A robot's screen stands on a three-post frame, and this is the frame's foot between the outer posts. Datum: the middle of the frame at deck level.

The posts' inner faces are at x = ±140, and they are 30 mm deep. A hollow middle post, 30 × 30, stands on your part at x = 0, with its foot 20 mm above the deck. Head cables rise through it from a rubber grommet in the deck, Ø24.5 and 12 mm high, at x = 0. The deck is 2 mm steel, with 5.5 mm holes at x = ±25 and ±125, reachable only from below.

A sideways push of 80 N on the screen, 640 mm above the deck, is the worst case here; fore and aft, other parts hold the posts. Wiped with disinfectant. 200 a year.

Rectangular steel tube, 30 × 20 with 1.5 mm walls, matches the posts' depth and the middle post's height. It only needs sawing to 280 mm and drilling, then welding into the frame and powder coating.

The screws come from below and nobody can hold a nut inside the tube. The lower wall therefore has four 7 mm holes for M5 rivet nuts, which are 12 mm long and fit in the 20 mm height. The sideways push makes 80 × 0.64 = 51 Nm. Over the outer pair, 250 mm apart, that is about 205 N a screw, which is little for an M5.

At the centre a 25 mm hole goes through both walls. Below it clears the 24.5 mm grommet, above it opens into the middle post. The upright walls stay whole there and carry that post.

CAD program (FreeCAD, mm):

```python
"""Frame sill. The origin is the middle of the tube, 10 mm above the deck."""

import FreeCAD as App
import Part
from FreeCAD import Vector

HALF = 180
FRAME_DEPTH = 30
POST_W = 40
SILL_H = 20
SPAN = 2 * (HALF - POST_W)
TUBE_WALL, TUBE_R = 1.5, 2
FOOT_SCREWS = (-125, -25, 25, 125)
SILL_WAY = 25
RIVET_NUT = {4: (6, 9), 5: (7, 12)}  # outside, length


def rounded_bar(length, w, h, r):
    bar = Part.makeBox(length, w, h, Vector(-length / 2, -w / 2, -h / 2))
    return bar.makeFillet(r, [e for e in bar.Edges if e.BoundBox.XLength > length / 2])


def box_tube(length, w, h, wall=TUBE_WALL, r=TUBE_R):
    outside = rounded_bar(length, w, h, r)
    return outside.cut(rounded_bar(length, w - 2 * wall, h - 2 * wall, r - wall))


sill = box_tube(SPAN, FRAME_DEPTH, SILL_H)
holes = [Part.makeCylinder(SILL_WAY / 2, 2 * SILL_H, Vector(0, 0, -SILL_H))]
holes += [Part.makeCylinder(RIVET_NUT[5][0] / 2, SILL_H, Vector(x, 0, -SILL_H)) for x in FOOT_SCREWS]
sill = sill.cut(holes)

result = sill
Part.show(result)
```
